Water has to reach three spray discs from a small tank in a window robot, whichever edge of the robot points down on the pane. Measured from the tank's inner back wall and its middle, the tank is 80.3 mm wide at the back. The discs stand at x = −23, 0 and 23 mm, their backs about 22 mm from the wall and tilted 25°, each behind an 8 mm round water way. At the back wall two pairs of ribs, 4 mm apart and 4.5 mm deep, can hold a flat piece. The flow is a fine mist, the water may hold mild detergent, and the tank is shut for good once this is in. The need is 60,000 a year.

Since any edge can be the lowest, the wick must touch water at the back, at both sides and near the discs. A comb does that in one piece: a spine 80.2 mm long lies along the back wall from side to side, and three teeth run from it to the discs.

Felt draws water along itself and needs no pump or valve. It is cut from 4 mm sheet on a steel-rule die, which suits a flat shape and costs little to tool.

- **Spine:** 4.5 mm wide, as deep as the ribs that grip its thickness.
- **Teeth:** 4.5 × 4 mm, about 6 mm over the corners, so they pass the 8 mm water ways.
- **Length:** 22.4 mm from the wall. One edge of each tip presses lightly into the tilted disc, and the soft felt gives way.

Corners are rounded by 0.5 mm.

The model, in OpenSCAD:

```openscad
// Wick, lying flat. X runs from the tank's middle; Y runs from the robot's middle out toward the discs, with the tank's inner back wall at y = 86.6.

$fn = 96;

TANK_W = 84;
TANK_BACK = 85;
TANK_T = 1.6;
NOZZLE_X = [-23, 0, 23];  // the discs' x
NOZZLE_AT = [109.6, 47];  // the middle disc's front face, as y and height in the robot
NOZZLE_TILT = 25;  // in degrees
DISC_T = 0.8;
WICK_T = 4;
WICK_W = 4.5;
FILLET_R = 0.5;

back = TANK_BACK + TANK_T;
tip = NOZZLE_AT[0] - DISC_T * cos(NOZZLE_TILT) + 0.1;

// A rectangle by its edges.
module span(x0, x1, y0, y1) {
    translate([x0, y0])
        square([x1 - x0, y1 - y0]);
}

module comb() {
    span(-TANK_W / 2 + TANK_T + 0.3, TANK_W / 2 - TANK_T - 0.3, back, back + WICK_W);
    for (x = NOZZLE_X)
        span(x - WICK_W / 2, x + WICK_W / 2, back, tip);
}

// Round the inner and outer corners alike.
linear_extrude(height = WICK_T)
    offset(r = FILLET_R)
        offset(r = -2 * FILLET_R)
            offset(delta = FILLET_R)
                comb();
```
